- Handle for a wet, soapy hand on a shower stop valve that needs about 1 N m to turn. Neither of two opposite arms may need more than 25 N.
- Datum: the top of the bell's collar, Ø15, on which the handle rests.
- Below it: a hexagon socket, 9.15 mm across flats at the top, 13.5 deep, 1.5° draft a side, for a bonded joint.
- Above it: an M5 screw on the axis, head Ø8.5 × 5 with its underside at 11, over a 1.6 mm lock washer and a Ø10 × 1 plain washer.
- A Ø21 cap closes the front at 19.5. Its tabs are Ø15.9 with Ø16.7 barbs 4 mm down, and reach 5.4 mm down.
- Abuse: 5 N m, 150 N sideways, 445 N outwards.
- At most 70 mm across, in polished nickel.
- 12,000 a year.

At 25 N a hand must push at 20 mm radius or more, since 1,000/(2 × 25) = 20. The four arms span 59 mm and are deepest, 10.9 mm, at 25.5 mm radius, where the force is 20 N.

The sculpted shape is die cast in zinc, parted through the middle of the arms and gated at the hidden spigot, then polished and plated over copper. The arms narrow to about 5.2 mm and join the hub with 4 mm blends. At 5 N m, 100 N on an arm gives 100 × 10/21.6 = 46 MPa at 15 mm radius.

The spigot is 9 mm across flats and 12 mm long, with the socket's draft, so the neck seats before the spigot bottoms. The hub is cored, then a 5.5 mm screw hole is drilled through. The cap's recess is bored to 16 mm, 6 mm deep, with a 17 mm groove turned behind a 3.6 mm lip for the barbs.

The model, in FreeCAD:

```python
"""Cross. Heights count from the middle of the arms, 13.5 mm above the top of the bell's collar."""

from math import cos, radians, sin, tan
import FreeCAD as App
import Part
from FreeCAD import Vector

LEAD = 0.5
EASE = 0.3
POCKET_LEAD = 1
DRAFT = 0.7
CORE_DRAFT = 1.5
SLEEVE_L = 41
HEAD_UP = 30
HEAD_AT = 41
SPINDLE_END = HEAD_AT + HEAD_UP
BELL_AT = SLEEVE_L + 1
COLLAR_H = 46
DRIVE_AF = 9
DRIVE_L = 12
HEX_R = 1
SCREW_HOLE = 5.5
PLAIN_T = 1
CROSS_AT, NECK_D, HUB_H, CAP_D = 101.5, 12.2, 6, 21
NECK_L = CROSS_AT - BELL_AT - COLLAR_H
HUB_ROWS = [  # height, across the sides, across the corners
    (-NECK_L, NECK_D, NECK_D), (-12.5, 12.25, 12.25), (-11, 12.3, 12.3), (-9.5, 12.5, 12.5), (-7.5, 13.5, 13.5), (-6, 15.4, 15.6), (-4.5, 19.2, 20.6),
    (-3, 23.2, 26.2), (-1.5, 25.2, 29), (0, 25.7, 29.7), (1.5, 25.3, 29), (3, 24.3, 27.4), (4.5, 22.9, 24.7), (HUB_H, CAP_D, CAP_D)]
ARMS, ARM_ANGLE, ARM_BLEND = 4, 45, 4
ARM_ROWS = [  # radius, depth along the axis, thickness
    (8, 7.6, 5.6), (11, 7.6, 5.5), (14, 7.7, 5.3), (17, 8.4, 5.2), (20, 9.7, 5.4), (23, 10.7, 5.6),
    (25.5, 10.9, 5.5), (27.5, 10.2, 4.8), (28.7, 8.4, 3.4), (29.3, 6, 1.9), (29.5, 3.6, 0.7)]
RECESS_D, RECESS_L, SNAP_D, SNAP_LIP, SNAP_W = 16, 6, 17, 3.6, 2
SCREW_L = 35
SCREW_GRIP = 7
SCREW_SEAT_D = 11.5
CORED_L = 16
LOCK_T = 1.6
SCREW_AT = SPINDLE_END - SCREW_GRIP + SCREW_L
SCREW_SEAT = SCREW_AT - LOCK_T - PLAIN_T


def lean(height, angle=DRAFT):
    return height * tan(radians(angle))


def section(*corners):
    """A half section through corners (r, z), or (r, z, radius) where it is rounded."""
    points = [Vector(corner[0], 0, corner[1]) for corner in corners]
    ends, edges = [], []
    for k, corner in enumerate(corners):
        point = points[k]
        if len(corner) == 2:
            ends.append((point, point))
            continue
        radius = corner[2]
        back = (points[k - 1] - point).normalize()
        ahead = (points[(k + 1) % len(points)] - point).normalize()
        half = back.getAngle(ahead) / 2
        start = point + back * (radius / tan(half))
        end = point + ahead * (radius / tan(half))
        middle = point + (back + ahead).normalize() * (radius / sin(half) - radius)
        edges.append(Part.Arc(start, middle, end).toShape())
        ends.append((start, end))
    for k in range(len(ends)):
        edges.append(Part.LineSegment(ends[k - 1][1], ends[k][0]).toShape())
    return Part.Face(Part.Wire(Part.sortEdges(edges)[0]))


def turned(*corners):
    """The half section turned about the axis."""
    return section(*corners).revolve(Vector(0, 0, 0), Vector(0, 0, 1), 360)


def drive(across_flats, z, length, draft):
    """A hexagon with round corners that narrows from z along its length."""
    rings = []
    for across, height in ((across_flats, z), (across_flats - 2 * lean(abs(length), draft), z + length)):
        corner = across / 2 / cos(radians(30))
        rings.append([Vector(corner * cos(radians(60 * k)), corner * sin(radians(60 * k)), height) for k in range(6)])
    first, last = rings
    outlines = [first, last] + [[first[k - 1], first[k], last[k], last[k - 1]] for k in range(6)]
    faces = [Part.Face(Part.makePolygon(points + points[:1])) for points in outlines]
    hexagon = Part.Solid(Part.Shell(faces))
    return hexagon.makeFillet(HEX_R, [edge for edge in hexagon.Edges if edge.BoundBox.ZLength > 1])


def make_arm():
    rows = []
    for radius, depth, thickness in ARM_ROWS:
        ellipse = Part.Ellipse(Vector(radius, 0, depth / 2), Vector(radius, -thickness / 2, 0), Vector(radius, 0, 0))
        rows.append(Part.Wire(ellipse.toShape()))
    return Part.makeLoft(rows, True, False, False, 8)


def make_hub():
    rows = []
    for height, side, corner in HUB_ROWS:  # a round neck that swells to a square cushion
        between = side + 0.4 * (corner - side)
        points = [
            Vector(d / 2 * cos(radians(22.5 * k)), d / 2 * sin(radians(22.5 * k)), height)
            for k, d in enumerate((side, between, corner, between, side))
        ]
        quarter = Part.BSplineCurve()
        quarter.interpolate(Points=points, InitialTangent=Vector(0, 1, 0), FinalTangent=Vector(-1, 0, 0))
        poles = quarter.getPoles()[:-1]
        poles += [Vector(-p.x, p.y, p.z) for p in reversed(poles)]
        poles = poles[:-1]
        poles += [Vector(p.x, -p.y, p.z) for p in reversed(poles)]
        knots = list(quarter.getKnots())
        for _ in range(2):
            knots += [2 * knots[-1] - knot for knot in reversed(knots[:-1])]
        outline = Part.BSplineCurve()  # one smooth closed edge
        outline.buildFromPolesMultsKnots(poles, [4] + [1, 1, 1, 2] * 3 + [1, 1, 1, 4], knots, False, 3)
        rows.append(Part.Wire(outline.toShape()))
    return Part.makeLoft(rows, True, False, False, 8)


def make_cross_casting():
    """The cross as it leaves the die, with its hub cored."""
    recess, head, pin = RECESS_D / 2 - 0.4, SCREW_SEAT_D / 2, SCREW_HOLE / 2 - 0.2
    floor, seat = HUB_H - RECESS_L + 0.3, SCREW_SEAT - CROSS_AT
    cross = make_hub()
    for k in range(ARMS):
        cross = cross.fuse(make_arm().rotated(Vector(0, 0, 0), Vector(0, 0, 1), ARM_ANGLE + 360 / ARMS * k))
    # the roots of the arms, where they meet the hub
    roots = [e for e in cross.Edges if 5 < min(abs(e.CenterOfMass.x), abs(e.CenterOfMass.y)) < 12.5]
    cross = cross.makeFillet(ARM_BLEND, roots)
    cross = cross.fuse(drive(DRIVE_AF, -NECK_L, -DRIVE_L, CORE_DRAFT))
    core = turned(
        (0, HUB_H), (recess, HUB_H), (recess - lean(RECESS_L, 3), floor, LEAD), (head + lean(floor - seat, 3), floor),
        (head, seat, 0.4), (pin, seat), (pin - lean(CORED_L, CORE_DRAFT), seat - CORED_L, 1), (0, seat - CORED_L))
    return cross.cut(core)


recess, groove, lip, floor = RECESS_D / 2, SNAP_D / 2, HUB_H - SNAP_LIP, HUB_H - RECESS_L
cap_recess = turned(
    (0, HUB_H), (recess + EASE, HUB_H), (recess, HUB_H - POCKET_LEAD), (recess, lip), (groove, lip), (groove, lip - SNAP_W),
    (recess, lip - SNAP_W), (recess, floor), (0, floor))  # recess and groove for the cap
screw_hole = Part.makeCylinder(SCREW_HOLE / 2, 4 * (NECK_L + DRIVE_L), Vector(0, 0, -2 * (NECK_L + DRIVE_L)))

result = make_cross_casting().cut(cap_recess).cut(screw_hole)
Part.show(result)
```
